The front of our welding bench needs an apron that carries the work surface forward and closes the frame below it. The bench is 800 mm wide. Depths are from the front face of the legs, heights from the work surface.

Behind it, the worktop's front edge is at 78.5 mm. Under that edge runs a cross member with its front face at 78 mm and its top 10 mm down. A side member 40 mm wide lies at each end, also 10 mm down; its front end slopes from 23 mm deep at the top to 0 at 50 mm down, where the legs begin. Flat plates close the apron's two ends.

When the rear row of a pack is welded, the pack overhangs the front. Its 300 N then centre 52 mm behind the leg faces, and live cells may stand on the apron. Operators' arms and clothing touch it. It may stand up to 70 mm ahead of the legs. We build 300 benches a year.

A pack has to slide from worktop to apron, so the apron's top, a 1 mm laminate on steel, is level with the work surface and starts 0.5 mm in front of the worktop. The steel is DC01 sheet, 1.5 mm thick, laser-cut and folded four times; 300 a year don't pay for a press tool.

From the top, which is 60 mm deep, the front falls at 30° to the vertical, parallel to the side members' noses and 7 mm clear of them. It then drops 16 mm and turns back 10 mm to meet the legs. These folds stiffen the front edge under an overhanging pack, and no cut steel edge faces the operator.

At the rear a 24 mm lip hangs down and laps the cross member by 15 mm, where it is welded. At each end the lip is notched over 45 mm. That clears the side member by 5 mm, and the 9 mm of lip left above the notch stands on it.

Powder coat covers the steel. Alone it isn't enough under live cells: sliding packs scratch through a coat of about 0.1 mm, and two bare spots short the cells through the steel. So the steel top lies 1 mm below the work surface, and the designer of the end plates is asked to set their upper edges 1 mm lower to match. Once the bench is coated, a 1 mm sheet of glass-epoxy laminate is glued over the whole top and both end plates, level with the work surface. Arms and clothing touch the sheet's front and side edges, and a raw cut there sheds glass splinters, so these edges are rounded and sealed with varnish before gluing. The model is of the steel alone: it doesn't have the laminate.

CAD program (OpenSCAD, mm):

```openscad
// Apron.

$fn = 96;

WIDTH = 800;
WORK_Z = 840;
SHEET = 1.5;  // every bend has an inner radius of one thickness
TUBE = 40;
WORKTOP_Y = 78;
WORKTOP_T = 10;
APRON_Y = -10;
APRON_KNEE_Z = 790;
APRON_Z = 774;
APRON_SLOPE = 30;
LAMINATE_T = 1;  // insulating sheet, glued on the steel top and level with the work surface
APRON_EDGE_Y = APRON_Y + (WORK_Z - LAMINATE_T - APRON_KNEE_Z) * tan(APRON_SLOPE);
APRON_LIP = 25;  // from the work surface down; its rear lip laps the first cross rail, and is notched over the side rails
APRON_NOTCH = TUBE + 5;
eps = 0.01;

module slab(w, h, z0, z1, x = 0, y = 0) {
    translate([x - w / 2, y - h / 2, z0])
        cube([w, h, z1 - z0]);
}

function heading(a, b) = atan2(b.y - a.y, b.x - a.x);
function normal(h) = [-sin(h), cos(h)];

// The arc of the bend at b, at a depth d into the sheet.
function bend(a, b, c, t, d) =
    let (
        h = heading(a, b),
        turn = (heading(b, c) - h + 360) % 360,
        n1 = normal(h),
        n2 = normal(h + turn),
        centre = b + (n1 + n2) * (2 * t / (1 + n1 * n2)),
        steps = ceil($fn / 4)
    )
    [for (i = [0 : steps]) centre - (2 * t - d) * normal(h + turn * i / steps)];

// One side of the sheet, from end to end, at a depth d from its outside.
function side(p, t, d) =
    let (n = len(p) - 1)
    concat(
        [p[0] + d * normal(heading(p[0], p[1]))],
        [for (i = [1 : n - 1]) each bend(p[i - 1], p[i], p[i + 1], t, d)],
        [p[n] + d * normal(heading(p[n - 1], p[n]))]
    );

// The section of a folded sheet. The points run anticlockwise along its outside.
module folded(points, t) {
    outer = side(points, t, 0);
    inner = side(points, t, t);
    polygon(concat(outer, [for (i = [len(inner) - 1 : -1 : 0]) inner[i]]));
}

// The apron's outside, from the edge of the worktop to its lower edge, with z from the work surface.
apron_line = [
    [WORKTOP_Y, -LAMINATE_T],
    [APRON_EDGE_Y, -LAMINATE_T],
    [APRON_Y, APRON_KNEE_Z - WORK_Z],
    [APRON_Y, APRON_Z - WORK_Z]
];

module apron() {
    difference() {
        rotate([90, 0, 90])
            linear_extrude(WIDTH, center = true)
                folded(concat([[WORKTOP_Y, -APRON_LIP]], apron_line, [[0, APRON_Z - WORK_Z]]), SHEET);
        for (s = [-1, 1])
            slab(APRON_NOTCH + eps, 2 * (SHEET + eps), -APRON_LIP - eps, -WORKTOP_T,
                 x = s * (WIDTH - APRON_NOTCH + eps) / 2, y = WORKTOP_Y);
    }
}

apron();
```
